Design the coupling piece between a servo motor and the wave generator of a strain wave reducer. The shoulder and elbow of a robot each use one, 600 a year in all.

Distances are from the motor's flange, along the shaft.
- Motor shaft: 14 mm diameter, ends at 30 mm, with a shoulder at 4 mm. It has a 5 × 5 × 20 key and an M5 thread in its end.
- An end screw with a 20 mm washer pulls the piece against the shoulder. The washer's 13.8 mm pilot is 2 mm long.
- Wave generator: face at 33 mm, bore 22 mm, 11 mm thick. Four M3 × 16 screws on a 30 mm circle come through it from the far side. They hold its hub, 38 mm across, which drives the cam round it through an Oldham coupling. The piece must not touch the cam.
- Everything turns inside a 50 mm bore, in grease.
- Torque 2.4 N m at peak, either way, at about 6100 rpm. This is the shoulder's 137 N m through 81 to 1, at 70 % efficiency.

At 6100 rpm the wave generator's hub has to run true to the motor shaft. Bore, spigot and flange face are therefore turned in one chucking, from C45 bar. The keyway is broached and the four threads are cut afterwards.

The piece is 33 mm long, from the shaft's shoulder to 7 mm past the shaft's end. That overhang lets the washer's pilot enter the bore, and the washer press on the piece, never on the shaft. A 21.98 mm spigot, 4 mm long, centres the wave generator's hub.

The flange is 37 mm across, which keeps it off the cam, and 7 mm thick. The M3 × 16 screws pass 11 mm of wave generator and find 5 mm of thread. A 24 mm neck clears the threads and leaves 2.7 mm over the keyway.

The key carries little: 2.4 N m at 7 mm radius is about 340 N.

CAD program (FreeCAD, mm):

```python
"""Wave adapter."""

import math
import FreeCAD as App
import Part
from FreeCAD import Vector

LEAD_IN = 0.5  # chamfer on bores, spigots and shaft ends


def polar(radius, angle, centre=(0, 0)):
    return centre[0] + radius * math.cos(math.radians(angle)), centre[1] + radius * math.sin(math.radians(angle))


def circle_of(diameter, count, start=0.0, centre=(0, 0)):
    return [polar(diameter / 2, start + 360 * k / count, centre) for k in range(count)]


def revolved(profile):
    """The solid of revolution about z of an outline of (radius, z)."""
    points = [Vector(r, 0, z) for r, z in profile]
    face = Part.Face(Part.makePolygon(points + points[:1]))
    return face.revolve(Vector(0, 0, 0), Vector(0, 0, 1), 360)


def block(x0, x1, y0, y1, z0, z1):
    return Part.makeBox(x1 - x0, y1 - y0, z1 - z0, Vector(x0, y0, z0))


# An AC servo motor; its flange face is z = 0 and its shaft points down.
MOTOR1_PILOT_LENGTH, MOTOR1_SHAFT, MOTOR1_KEY = 3, 14, 5
MOTOR1_SHOULDER = -MOTOR1_PILOT_LENGTH - 1

ADAPTER_D, ADAPTER_FLANGE_D, ADAPTER_SPIGOT_D, ADAPTER_CIRCLE = 24, 37, 22, 30
ADAPTER_NECK, ADAPTER_FACE, ADAPTER_END = -26, -33, -37  # under the motor's flange
ADAPTER_KEYWAY = 9.3
FIT = 0.02  # what a spigot is under its bore
ADAPTER_SCREW = 3


def make_wave_adapter():
    bore, top, c = MOTOR1_SHAFT / 2, MOTOR1_SHOULDER, LEAD_IN
    neck, flange, spigot = ADAPTER_D / 2, ADAPTER_FLANGE_D / 2, (ADAPTER_SPIGOT_D - FIT) / 2
    adapter = revolved([
        (bore, ADAPTER_END), (spigot - c, ADAPTER_END), (spigot, ADAPTER_END + c),
        (spigot, ADAPTER_FACE), (flange, ADAPTER_FACE), (flange, ADAPTER_NECK),
        (neck, ADAPTER_NECK), (neck, top - c), (neck - c, top),
        (bore + c, top), (bore, top - c),
    ])
    adapter = adapter.cut(block(0, ADAPTER_KEYWAY, -MOTOR1_KEY / 2, MOTOR1_KEY / 2, ADAPTER_END, top))  # ISO 773 key 5 x 5
    for x, y in circle_of(ADAPTER_CIRCLE, 4, 45):
        adapter = adapter.cut(Part.makeCylinder(ADAPTER_SCREW / 2, ADAPTER_NECK - ADAPTER_FACE + 2, Vector(x, y, ADAPTER_FACE - 1)))
    return adapter


result = make_wave_adapter()
Part.show(result)
```
